The video aerial of a small drone stands at the tail and gets snagged often, so its support must outlast it. The support sits on a 2 mm plate with two M2 holes, 14 mm apart and 4.7 mm ahead of the plate's rear edge. The aerial's axis crosses the plate's top face 3.3 mm behind that edge, midway between the holes, and leans back 23.5 degrees.

Its stem is 3.8 mm thick and starts 4 mm up the axis. The head's middle is 56 mm up, and the stem bends at roughly 7 N there. A 1.2 mm lead leaves the stem's lower end and goes down behind the plate; it ends in a U.FL plug, about 3 mm wide and 2 mm thick. A cable tie 2.5 x 0.9 mm runs over the plate's edge on the centreline and has to pass underneath. The yearly need is 300.

The support has to reach past the plate's edge and be stronger than the stem. A two-armed fork with a leaning tube does that, and at 300 a year sintered PA12 makes it without tooling.

The tube is 6.6 mm outside with a 4.2 mm bore, and the stem is glued into it over 10 mm, as the bore is 0.4 mm wider than the stem. At the fork's top, 7 N acts about 51 mm away: 360 N·mm over 23.6 mm³ is 15 MPa, a third of what PA12 bears. The fork is weaker than the tube, at an estimated 10 to 13 N, so the stem should still bend first.

The fork's arms are 4.8 mm wide and 4.4 mm thick and run to 6.6 mm eyes, with the screw heads sunk 0.8 mm. The stem stands on a ledge, and a square-ended slot below it, 2.8 mm wide and 4 mm long fore and aft, lets out the lead and its plug. A round 2.8 mm hole would pass the lead but not the plug, which is 3.6 mm from corner to corner. The slot keeps the ledge at both sides (round ends would catch the plug's corners) and stops at the ledge, as its corners reach wider than the bore and would cut into the tube's wall above. The plug goes through with its width fore and aft, before the cable tie is fitted. A tunnel 2.9 x 1.3 mm in the underside clears the cable tie and the lead.

The part in CadQuery (millimetres):

```python
"""Aerial holder. z = 0 is the plate's top face; x points back, and the plate's rear edge lies at x = 67."""

import math

import cadquery as cq

HEAD_D = 3.5
PRINT_CLEAR = 2.4
PRINT_PLAY = 0.4
TAIL_X = 67
HOLDER_X, HOLDER_Y = 62.3, 7
HOLDER_EYE_D, HOLDER_T, HOLDER_SEAT, FORK_W, FORK_BLEND = 6.6, 4.4, 3.6, 4.8, 1.5  # stout, so that the aerial's stem bends first
MAST_X, MAST_RAKE, MAST_TUBE_D, MAST_TUBE_L = 70.3, 23.5, 6.6, 14
MAST_D = 3.8
MAST_FROM = 4
PLUG_SLOT_L, PLUG_SLOT_W = 4, 2.8  # passes the lead's U.FL plug, about 3 x 2
TIE_W = 2.5
TIE_T = 0.9
HOLDER_SCREWS = [(HOLDER_X, k * HOLDER_Y) for k in (-1, 1)]

mast = cq.Plane(cq.Location((MAST_X, 0, 0), (0, MAST_RAKE, 0)))

holder = cq.Workplane("XY").pushPoints(HOLDER_SCREWS).circle(HOLDER_EYE_D / 2).extrude(HOLDER_T)
for x, y in HOLDER_SCREWS:
    end_x, end_y = MAST_X + 0.6, y / 6
    length = math.hypot(end_x - x, end_y - y)
    angle = math.degrees(math.atan2(end_y - y, end_x - x))
    arm = (
        cq.Workplane("XY")
        .center((x + end_x) / 2, (y + end_y) / 2)
        .slot2D(length + FORK_W, FORK_W, angle)
        .extrude(HOLDER_T)
    )
    holder = holder.union(arm)
holder = (
    holder.edges("|Z")
    .filter(lambda e: HOLDER_X - HOLDER_EYE_D / 3 < e.Center().x < MAST_X - 1)
    .fillet(FORK_BLEND)
)

below = cq.Workplane("XY").center(MAST_X, 0).rect(30, 30).extrude(-10)
tube = (
    cq.Workplane(mast)
    .workplane(offset=-3)
    .circle(MAST_TUBE_D / 2)
    .extrude(MAST_TUBE_L + 3)
    .cut(below)
)
bore = (
    cq.Workplane(mast)
    .workplane(offset=MAST_FROM)
    .circle((MAST_D + PRINT_PLAY) / 2)
    .extrude(MAST_TUBE_L)
)
# way for the lead and its plug, under the ledge
plug_slot = (
    cq.Workplane(mast)
    .workplane(offset=MAST_FROM)
    .rect(PLUG_SLOT_L, PLUG_SLOT_W)
    .extrude(-3 * MAST_FROM)
)
# tunnel for the cable tie and the lead
tunnel = (
    cq.Workplane("XY")
    .center(TAIL_X + 2.5, 0)
    .rect(13, TIE_W + PRINT_PLAY)
    .extrude(TIE_T + PRINT_PLAY)
)
holder = holder.union(tube).cut(bore).cut(plug_slot).cut(tunnel)

holder = (
    holder.copyWorkplane(cq.Workplane("XY", origin=(0, 0, HOLDER_T)))
    .pushPoints(HOLDER_SCREWS)
    .cboreHole(PRINT_CLEAR, HEAD_D + PRINT_PLAY, HOLDER_T - HOLDER_SEAT)
)

result = holder
```
